Four of these brackets in each tote-handling robot, 1,200 a year, hold a thin side skirt, and two of them the front deck as well, away from the steel chassis. Measured from the corner where the chassis's upright side web meets the top of its floor plate, the skirt's inner face lies 88 mm out and has its M5 screw 67 mm up, while the deck's underside lies 90 mm up and has its M5 screw 37 mm out; both screws lie in one upright plane across the robot. Trolleys may push with 500 N at either screw, in a dry hall.

Two faces at right angles have to be held from a third direction, so one laser-cut blank of 5 mm S235 with two bent lips does it. The upright plate, 78 x 80 mm, stands on the floor and is welded to the web.

One lip, 68 mm tall, lies behind the skirt; the other, 44 mm wide, lies under the deck. Both are 34 mm long and bend the same way, so the two screws share a plane 22 mm from the plate's outer face. The plate stops 10 mm short of both covers to leave room for the bends.

With 500 N on the deck's screw, 17 mm from the plate, the lip sees 500 x 17 / 183 = 46 MPa. The 5 mm sheet also holds an M5 thread without a nut. The threads are cut once the frame is welded, so that weld distortion does not move them.

The part in FreeCAD (millimetres):

```python
"""Outrigger."""

import math
import FreeCAD as App
import Part
from FreeCAD import Vector

UP = Vector(0, 0, 1)
NEAR = Vector(1, 0, 0)
REAR = Vector(0, 1, 0)


def about(middle, step):
    return middle - step / 2, middle + step / 2


def polar(radius, angle, centre=(0, 0)):
    return centre[0] + radius * math.cos(math.radians(angle)), centre[1] + radius * math.sin(math.radians(angle))


HALF_WIDTH = 465
COVER_T = 2
DECK_Z = 128
FLOOR_Z = 32
FLOOR_T = 6
FLOOR_TOP = FLOOR_Z + FLOOR_T
WEB_X, WEB_T = 367, 8
WEB_OUT = WEB_X + WEB_T
BRACKET_T, BRACKET_LIP, BRACKET_HOLE = 5, 34, 22
SKIRT_SCREW_Z = 105
BRACKET_LIP_Z = 50
DECK_SCREW_X = 412
DECK_LIP = 44


def flange(start, end, out, up, thickness, length):
    """Folds a leg toward up on the sheet's edge. start and end lie on the outer corner; out points off the sheet."""
    root = -2 * thickness - 1
    bend = (-2 * thickness, 2 * thickness)

    def at(u, v):
        return start + out * u + up * v

    edges = [
        Part.LineSegment(at(root, 0), at(bend[0], 0)),
        Part.Arc(at(bend[0], 0), at(*polar(2 * thickness, -45, bend)), at(0, bend[1])),
        Part.LineSegment(at(0, bend[1]), at(0, length)),
        Part.LineSegment(at(0, length), at(-thickness, length)),
        Part.LineSegment(at(-thickness, length), at(-thickness, bend[1])),
        Part.Arc(at(-thickness, bend[1]), at(*polar(thickness, -45, bend)), at(bend[0], thickness)),
        Part.LineSegment(at(bend[0], thickness), at(root, thickness)),
        Part.LineSegment(at(root, thickness), at(root, 0)),
    ]
    section = Part.Face(Part.Wire([edge.toShape() for edge in edges]))
    return section.extrude(end - start)


def tap(point, way, thread, depth):
    """A thread right through, drawn at its major diameter."""
    return Part.makeCylinder(thread / 2, depth, point, way * -1)


def make_outrigger():
    """Stands on the floor plate against the web; its two lips take the screws of skirt and deck.

    x runs out from the robot's middle and z up from the ground: the corner of web and floor plate lies at x = 375, z = 38, and both screws at y = 0.
    """
    face, reach, lip = HALF_WIDTH - COVER_T, 2 * BRACKET_T, about(DECK_SCREW_X, DECK_LIP)
    top, bottom = DECK_Z - reach, FLOOR_TOP
    bracket = Part.makeBox(face - reach - WEB_OUT, BRACKET_T, top - bottom, Vector(WEB_OUT, -BRACKET_HOLE, bottom))
    skirt_lip = flange(Vector(face, -BRACKET_HOLE, BRACKET_LIP_Z), Vector(face, -BRACKET_HOLE, top), NEAR, REAR, BRACKET_T, BRACKET_LIP)
    deck_lip = flange(Vector(lip[0], -BRACKET_HOLE, DECK_Z), Vector(lip[1], -BRACKET_HOLE, DECK_Z), UP, REAR, BRACKET_T, BRACKET_LIP)
    bracket = bracket.multiFuse([skirt_lip, deck_lip]).removeSplitter()
    bracket = bracket.cut(tap(Vector(face, 0, SKIRT_SCREW_Z), NEAR, 5, BRACKET_T))
    return bracket.cut(tap(Vector(DECK_SCREW_X, 0, DECK_Z), UP, 5, BRACKET_T))


result = make_outrigger()
Part.show(result)
```
